- Rear housing of a 69 mm square servo motor: carries rear bearing, brake, encoder and two connectors, and is the earth point. 4,000 a year.
- Datum: front face, motor axis, y up. Rear joint face at 34.3 mm.
- Front: sealed 65 H7 bore.
- Bearing 26 x 8 from 3 mm, free to slide; a 1.4 mm spring behind it. 58 N across.
- Brake: 49.96 mm body on a face at 2.5 mm, with a shim of 0.1 to 0.9 mm between them to set its gap; three M3 screws on a 42 mm circle, 4.5 N m. Its socket, 3.8 x 7 mm, passes through the wall from 18.7 mm radius outward, at 70°.
- Connectors on top: axes at x = ±14.3, 14.3 mm back; 17.9 mm pilots; M2.5 screws, 19.8 mm square, reaching 3.2 mm in.
- Encoder arm: M3 at x = ±24, seat at 14.5 mm.
- Two lead ducts, 13.6 x 2.7 mm, at 25.4 mm radius, 37.5° and 142.5°.
- M4 tie screws at (±29.5, ±29.5).
- Cover: M3 at (±21, 29.7) and (±29.7, −21).

So many bosses and pockets in one piece call for a pressure die casting in A380. The core draws to the rear, with 1.8° of draft in the wiring room, and slides form the four sides. Turning and milling finish the fits.

A wall crosses the housing, 5 mm thick at the ducts and 2.5 mm behind the brake. The brake sits in a 50 mm recess on its front, and a boss behind it holds the 26 mm bearing seat, which ends at 12.4 mm to leave room for the spring. Two curved windows, 8 mm wide, pass the ducts.

The rim is 2 mm thick, too thin for the connector screws. A 14 mm rib under the roof and the solid upper corners keep all eight M2.5 holes blind, so no water follows a thread. Drafted posts with spot-faced M3 threads carry the encoder arm, and a third takes the earth screw. The front spigot is 64.96 mm, grooved for an O-ring.

The part in FreeCAD (millimetres):

```python
"""Connector housing."""

import math
import FreeCAD as App
import Part
from FreeCAD import Vector

BODY, BODY_R = 69, 5
CONNECTOR_HOUSING_AT = 114.5
COVER_SEAM_AT = 149
LEAD_IN = 0.5  # chamfer of seats, spigots and shaft ends
M4_CLEAR = 4.5
M4_BORE = 7.5
M3_CLEAR = 3.4
TAP_DRILL = {2.5: 2.05, 3: 2.5, 4: 3.3}
PITCH = {2.5: 0.45, 3: 0.5, 4: 0.7}
DRILL_POINT = 140
REAR_REGISTER = 65
SPIGOT_PLAY = 0.04
SPIGOT_L = 4.5
SPIGOT_BORE = 60  # of the connector housing; the ducts pass between it and the brake
RING_GROOVE_DEPTH, RING_GROOVE_W, RING_LAND = 1.2, 2, 1.2  # 20% squeeze; the land lies at the spigot's root
REAR_BEARING = (10, 26, 8, 15.1, 20.8, 4.8)
REAR_BEARING_AT = 117.5
WAVE_H = 1.4
CAST_FILLET = 1
TIE_XY = 29.5
SLOTS = 12
TOOTH_STEP = 360 / SLOTS
COIL_END_TURN = TOOTH_STEP / 4
PHASE_TEETH = {"U": 0, "V": 1, "W": 2}  # first coil of each phase; the others follow at every third tooth
MOTOR_DUCT_TURN = PHASE_TEETH["V"] * TOOTH_STEP + COIL_END_TURN
SENSOR_DUCT_TURN = 180 - MOTOR_DUCT_TURN
DUCT_TURNS = (MOTOR_DUCT_TURN, SENSOR_DUCT_TURN)
BRAKE_SOCKET = (3.8, 7, 8.5)
BRAKE_SEAT = 50
BRAKE_PCD = 42
BRAKE_SCREW_TURN = 90
BRAKE_SOCKET_X, BRAKE_SOCKET_TURN = 18.7, 70
BRAKE_RECESS = 2.5  # in the connector housing
GASKET_GAP = 0.4
CONNECTOR_HOUSING_L = COVER_SEAM_AT - GASKET_GAP / 2 - CONNECTOR_HOUSING_AT
RIM_WALL, BEARING_WALL, ROOM_DRAFT = 2, 2.5, 1.8
ROOM_FLOOR = BRAKE_RECESS + BEARING_WALL
REAR_BOSS_D, REAR_BOSS_H, REAR_LIP_D = 31, 15, 20
REAR_SEAT_END = REAR_BEARING_AT + REAR_BEARING[2] + WAVE_H - CONNECTOR_HOUSING_AT
COLUMN_R, SCREW_BOSS_R, TIE_BORE_DEPTH = 5.2, 3.1, 7.5
ROOF_RIB_W, ROOF_RIB_Y, ROOF_RIB_H, ROOF_RIB_R = 14, 27.6, 28, 2.5  # keeps the inner connector screws' holes blind
WINDOW_R, WINDOW_W, WINDOW_ARC, WINDOW_PLAY = 26.3, 8, 24, 0.6  # ways for the ducts, and play round the brake's socket
POST_X, POST_D, POST_TAP_DEPTH = 24, 6.5, 7  # carry the encoder's torque arm
EARTH_XY, EARTH_H = (13, -24), 16
SWIVEL_AT, SWIVEL_Y = 128.8, 14.3
SWIVEL_HOLE, ROOF_CUT, ROOF_TAP_DEPTH = 18, 10, 4
COVER_SCREW_FAR, COVER_SCREW_NEAR = 29.7, 21
COVER_SCREWS = [(s * x, y) for x, y in ((COVER_SCREW_NEAR, COVER_SCREW_FAR), (COVER_SCREW_FAR, -COVER_SCREW_NEAR)) for s in (1, -1)]
COVER_TAP_DEPTH = 6
ENCODER_AT = 139
ARM_Z = -1.5
ARM_LEG_L = 8.5
ARM_FOOT_AT = ENCODER_AT + ARM_Z - ARM_LEG_L
BASE_PITCH = 19.8
Z_AXIS = Vector(0, 0, 1)


def polar(r, turn):
    return (r * math.cos(math.radians(turn)), r * math.sin(math.radians(turn)))


def slope(length, degrees):
    return length * math.tan(math.radians(degrees))


TIES = [(TIE_XY, TIE_XY), (-TIE_XY, TIE_XY), (-TIE_XY, -TIE_XY), (TIE_XY, -TIE_XY)]
BRAKE_SCREWS = [polar(BRAKE_PCD / 2, BRAKE_SCREW_TURN + 120 * k) for k in range(3)]
POSTS = [(POST_X, 0), (-POST_X, 0)]
POST_H = ARM_FOOT_AT - CONNECTOR_HOUSING_AT
SWIVEL_Z = SWIVEL_AT - CONNECTOR_HOUSING_AT
BASE_SCREWS = [(a * BASE_PITCH / 2, b * BASE_PITCH / 2) for a in (1, -1) for b in (1, -1)]
ROOF_SCREWS = [(side * SWIVEL_Y + a, SWIVEL_Z + b) for side in (1, -1) for a, b in BASE_SCREWS]


def revolved(points):
    """A solid of revolution about z, from (diameter, z) corners."""
    corners = [Vector(d / 2, 0, z) for d, z in points]
    section = Part.Face(Part.makePolygon(corners + corners[:1]))
    return section.revolve(Vector(0, 0, 0), Z_AXIS, 360)


def rounded(corners, z, inset=0):
    """A closed wire from counterclockwise (x, y, radius) corners, moved inward by inset."""
    arcs = []
    for i, (x, y, r) in enumerate(corners):
        corner = Vector(x, y, z)
        before = Vector(*corners[i - 1][:2], z)
        after = Vector(*corners[(i + 1) % len(corners)][:2], z)
        u, v = (corner - before).normalize(), (after - corner).normalize()
        side = 1 if u.cross(v).z > 0 else -1
        in_u, in_v = Vector(-u.y, u.x, 0) * side, Vector(-v.y, v.x, 0) * side
        centre = corner - u * (r * math.tan(u.getAngle(v) / 2)) + in_u * r
        reach = r - side * inset
        middle = centre + (corner - centre).normalize() * reach
        arcs.append((centre - in_u * reach, middle, centre - in_v * reach))
    edges = []
    for i, arc in enumerate(arcs):
        edges.append(Part.LineSegment(arcs[i - 1][2], arc[0]).toShape())
        edges.append(Part.Arc(*arc).toShape())
    return Part.Wire(edges)


def drafted(corners, top, bottom, draft):
    """A solid from top down to bottom, narrowing by the draft."""
    return Part.makeLoft([rounded(corners, top), rounded(corners, bottom, slope(top - bottom, draft))], True, True)


def rectangle(x, y, width, height, r):
    """Corners of a rounded rectangle whose low corner is at (x, y)."""
    return [(x, y, r), (x + width, y, r), (x + width, y + height, r), (x, y + height, r)]


def drill_depth(d, tap_depth):
    return tap_depth + 3 * PITCH[d]


def tapped_hole(d, tap_depth):
    """A blind tapped hole from z = 0 downward: thread, tap drill and its point."""
    core, deep = TAP_DRILL[d], drill_depth(d, tap_depth)
    return revolved([(0, 0), (d, 0), (d, -tap_depth), (core, -tap_depth), (core, -deep), (0, -deep - slope(core / 2, 90 - DRILL_POINT / 2))])


def spigot(register, root, way):
    """Outside of a spigot, from its root to its tip, with the O-ring's groove."""
    d, groove = register - SPIGOT_PLAY, register - 2 * RING_GROOVE_DEPTH
    steps = [(d, 0), (d, RING_LAND), (groove, RING_LAND), (groove, RING_LAND + RING_GROOVE_W), (d, RING_LAND + RING_GROOVE_W), (d, SPIGOT_L - LEAD_IN), (d - 2 * LEAD_IN, SPIGOT_L)]
    return [(d, root + way * z) for d, z in steps]


def rim_corners():
    """The opening at the cover seam as (x, y, radius): the square less the screw bosses, which run on into the tie screws' columns."""
    wall, near = BODY / 2 - RIM_WALL, COVER_SCREW_NEAR - SCREW_BOSS_R
    low, root, tip = COVER_SCREW_FAR - SCREW_BOSS_R, 2 * CAST_FILLET, SCREW_BOSS_R - 0.3
    upper = [(wall, TIE_XY - COLUMN_R - 1, root), (near, low + 0.8, tip), (near, wall, root)]
    right = [(y, -x, r) for x, y, r in upper] + upper
    return right + [(-x, y, r) for x, y, r in right[::-1]]


def wall_boss(x, y, height):
    """A drafted boss on the bearing wall, tied to the nearest side by a rib."""
    outward = 0 if x > abs(y) else 180 if -x > abs(y) else -90
    boss = Part.makeCone(POST_D / 2 + slope(height, ROOM_DRAFT), POST_D / 2, height)
    sections = []
    for z in (height - 2, 0):
        grow = slope(height - 2 - z, ROOM_DRAFT)
        end, side = BODY / 2 - POST_X + grow, RIM_WALL / 2 + grow
        sections.append(Part.makePolygon([Vector(-grow, -side, z), Vector(end, -side, z), Vector(end, side, z), Vector(-grow, side, z), Vector(-grow, -side, z)]))
    boss = boss.fuse(Part.makeLoft(sections, True, True)).removeSplitter()
    return boss.transformed(App.Placement(Vector(x, y, 0), App.Rotation(Z_AXIS, outward)).toMatrix())


def window_slot(turn, width, z):
    """Outline of a duct's window: an arc-shaped slot with round ends."""
    start, end, r = turn - WINDOW_ARC / 2, turn + WINDOW_ARC / 2, width / 2

    def at(radius, angle):
        return Vector(*polar(radius, angle), z)

    start_tip = at(WINDOW_R, start) + Vector(*polar(r, start - 90), 0)
    end_tip = at(WINDOW_R, end) + Vector(*polar(r, end + 90), 0)
    outer, inner = WINDOW_R + r, WINDOW_R - r
    return Part.Wire([
        Part.Arc(at(outer, start), at(outer, turn), at(outer, end)).toShape(),
        Part.Arc(at(outer, end), end_tip, at(inner, end)).toShape(),
        Part.Arc(at(inner, end), at(inner, turn), at(inner, start)).toShape(),
        Part.Arc(at(inner, start), start_tip, at(outer, start)).toShape(),
    ])


def connector_housing_room():
    """The wiring room and the windows in its floor, as the die's core leaves them."""
    room = drafted(rim_corners(), CONNECTOR_HOUSING_L, ROOM_FLOOR, ROOM_DRAFT)
    room = room.makeFillet(0.8 * CAST_FILLET, [e for e in room.Edges if e.CenterOfMass.z < ROOM_FLOOR + 0.01])
    room = room.cut(drafted(rectangle(-ROOF_RIB_W / 2, ROOF_RIB_Y, ROOF_RIB_W, ROOF_RIB_W, ROOF_RIB_R), ROOF_RIB_H, 0, -ROOM_DRAFT))
    room = room.cut(Part.makeCone(REAR_BOSS_D / 2 + slope(REAR_BOSS_H, 2 * ROOM_DRAFT), REAR_BOSS_D / 2, REAR_BOSS_H))
    boss_root = [e for e in room.Edges if e.CenterOfMass.distanceToPoint(Vector(0, 0, ROOM_FLOOR)) < 0.01]
    room = room.makeFillet(CAST_FILLET, boss_root)
    for x, y in POSTS:
        room = room.cut(wall_boss(x, y, POST_H + LEAD_IN))
    room = room.cut(wall_boss(*EARTH_XY, EARTH_H + LEAD_IN))

    top, bottom, draft = ROOM_FLOOR + CAST_FILLET, -1, 2 * ROOM_DRAFT
    width = WINDOW_W + 2 * slope(CAST_FILLET, draft)
    windows = []
    for turn in DUCT_TURNS:
        windows.append(Part.makeLoft([window_slot(turn, width, top), window_slot(turn, width - 2 * slope(top - bottom, draft), bottom)], True, True))
    socket_x, socket_y = BRAKE_SOCKET[0] + 2 * WINDOW_PLAY, BRAKE_SOCKET[1] + 2 * WINDOW_PLAY
    socket = drafted(rectangle(-socket_x / 2, -socket_y / 2, socket_x, socket_y, CAST_FILLET), top, bottom, draft)
    place = App.Placement(Vector(*polar(BRAKE_SOCKET_X + BRAKE_SOCKET[0] / 2, BRAKE_SOCKET_TURN), 0), App.Rotation(Z_AXIS, BRAKE_SOCKET_TURN))
    windows.append(socket.transformed(place.toMatrix()))
    return room.multiFuse(windows).removeSplitter()


def connector_housing_bore():
    """From the front: the spigot's bore, the brake's recess, the bearing seat and its lip."""
    seat = REAR_BEARING[1]
    return [(SPIGOT_BORE + 2 * LEAD_IN, -SPIGOT_L), (SPIGOT_BORE, LEAD_IN - SPIGOT_L), (SPIGOT_BORE, 0), (BRAKE_SEAT + 2 * LEAD_IN, 0), (BRAKE_SEAT, LEAD_IN), (BRAKE_SEAT, BRAKE_RECESS),
            (seat + 2 * LEAD_IN, BRAKE_RECESS), (seat, BRAKE_RECESS + LEAD_IN), (seat, REAR_SEAT_END), (REAR_LIP_D, REAR_SEAT_END), (REAR_LIP_D, REAR_BOSS_H)]


housing = Part.Face(rounded(rectangle(-BODY / 2, -BODY / 2, BODY, BODY, BODY_R), 0)).extrude(Vector(0, 0, CONNECTOR_HOUSING_L))
housing = housing.fuse(revolved([(0, 0), *spigot(REAR_REGISTER, 0, -1), (0, -SPIGOT_L)])).removeSplitter()
housing = housing.cut(connector_housing_room())
housing = housing.cut(revolved([(0, -SPIGOT_L), *connector_housing_bore(), (0, REAR_BOSS_H)]))

for x, y in TIES:
    housing = housing.cut(Part.makeCylinder(M4_CLEAR / 2, CONNECTOR_HOUSING_L + 1, Vector(x, y, -1)))
    housing = housing.cut(Part.makeCylinder(M4_BORE / 2, TIE_BORE_DEPTH, Vector(x, y, CONNECTOR_HOUSING_L - TIE_BORE_DEPTH)))
for x, y in BRAKE_SCREWS:
    housing = housing.cut(Part.makeCylinder(M3_CLEAR / 2, BEARING_WALL, Vector(x, y, BRAKE_RECESS)))
for x, y, z in [(x, y, POST_H) for x, y in POSTS] + [(*EARTH_XY, EARTH_H)]:
    housing = housing.cut(Part.makeCylinder(POST_D / 2 + 1, 1, Vector(x, y, z)))  # spot faces
    housing = housing.cut(tapped_hole(3, POST_TAP_DEPTH).translated(Vector(x, y, z)))
for x, y in COVER_SCREWS:
    housing = housing.cut(tapped_hole(3, COVER_TAP_DEPTH).translated(Vector(x, y, CONNECTOR_HOUSING_L)))
for x in (SWIVEL_Y, -SWIVEL_Y):
    housing = housing.cut(Part.makeCylinder(SWIVEL_HOLE / 2, ROOF_CUT, Vector(x, BODY / 2, SWIVEL_Z), Vector(0, -1, 0)))
for x, z in ROOF_SCREWS:
    place = App.Placement(Vector(x, BODY / 2, z), App.Rotation(Vector(1, 0, 0), -90))
    housing = housing.cut(tapped_hole(2.5, ROOF_TAP_DEPTH).transformed(place.toMatrix()))

result = housing.removeSplitter()
Part.show(result)
```
